At the bottom of our automatic screwdriver a sprung nozzle picks up screws by vacuum. This part guides the nozzle and keeps it from falling out. Technicians must be able to take it off at the machine to change nozzles.

Datum: the lower end face of the sleeve above it, z up. The sleeve is 20 mm in diameter. Only a set screw higher up keeps it from turning, so it has two flats of its own, 18 mm across, from its end up to z = 8. From its end it has a centring bore of 13 mm, 2.5 mm deep, and then an M12 x 1 thread up to z = 10. The stainless nozzle has a 7.95 mm shank and a 10 mm collar; the collar's underside must rest at z = 8. The shank hangs down to z = -30 and slides up by up to 6 mm at every screw, perhaps a thousand times an hour. A spring presses the collar down with 4 to 5 N. Grease would reach the work, so it runs dry, and the vacuum of 0.6 bar should leak little. Quantity: 200 a year.

A stainless shank sliding dry needs a bearing metal against it. Free-cutting brass, C360, does that and turns quickly, so the part is its own bush.

The bore is 8 mm, which gives 0.05 mm of play: free to slide, and narrow enough to limit the leak. It is 17 mm long, over twice the shank's diameter, so the nozzle tilts little.

A thread alone centres poorly. A 12.98 mm pilot, 2 mm long, therefore fits the sleeve's 13 mm bore below the M12 x 1 thread, with a relief between them. Thread, pilot and bore are cut in one chucking so that they run true to each other. The stub ends at z = 8 and is the collar's stop.

Below the sleeve is an 18 mm head, 9 mm long, with a 3 mm cone at its lower edge and two flats 16 mm across. A spanner on these frees the nozzle, while a second one on the sleeve's flats keeps the sleeve from turning.

The model, in FreeCAD:

```python
"""Front piece. M12 x 1 into the sleeve, centred by its pilot; its bore is the nozzle's dry bush."""

import FreeCAD as App
import Part
from FreeCAD import Vector

SIDES = (-1, 1)


def span(x0, x1, y0, y1, z0, z1):
    corner = Vector(min(x0, x1), min(y0, y1), min(z0, z1))
    return Part.makeBox(abs(x1 - x0), abs(y1 - y0), abs(z1 - z0), corner)


def turned(profile):
    """A round piece about z from its half section of (radius, z)."""
    points = [Vector(0, radius, z) for radius, z in profile]
    face = Part.Face(Part.makePolygon(points + points[:1]))
    return face.revolve(Vector(0, 0, 0), Vector(0, 0, 1), 360)


RELIEF = 2
RELIEF_DEPTH = 1.6
PILOT_PLAY = 0.02
FRONT_PILOT, FRONT_THREAD, FRONT_THREAD_L = (13, 2), 12, 8


def spanner_flats(part, across, z0, z1):
    return part.cut([span(-across, across, s * across / 2, s * across, z0, z1) for s in SIDES])


FRONT_HEAD, FRONT_FLATS = (18, 9, 3), 16  # diameter, length, cone
NOZZLE_D = 8

(d, length, cone), bore, top = FRONT_HEAD, NOZZLE_D / 2, FRONT_THREAD_L
r, neck, pilot_r, step = FRONT_THREAD / 2, (FRONT_THREAD - RELIEF_DEPTH) / 2, (FRONT_PILOT[0] - PILOT_PLAY) / 2, FRONT_PILOT[1]
stub = [(bore, top), (r - 0.7, top), (r, top - 0.7), (r, step + RELIEF), (neck, step + RELIEF), (neck, step), (pilot_r - 0.3, step), (pilot_r, step - 0.3), (pilot_r, 0)]
part = turned(stub + [(d / 2, 0), (d / 2, cone - length), (d / 2 - cone, -length), (bore, -length)])
part = spanner_flats(part, FRONT_FLATS, -length, 0)

result = part
Part.show(result)
```
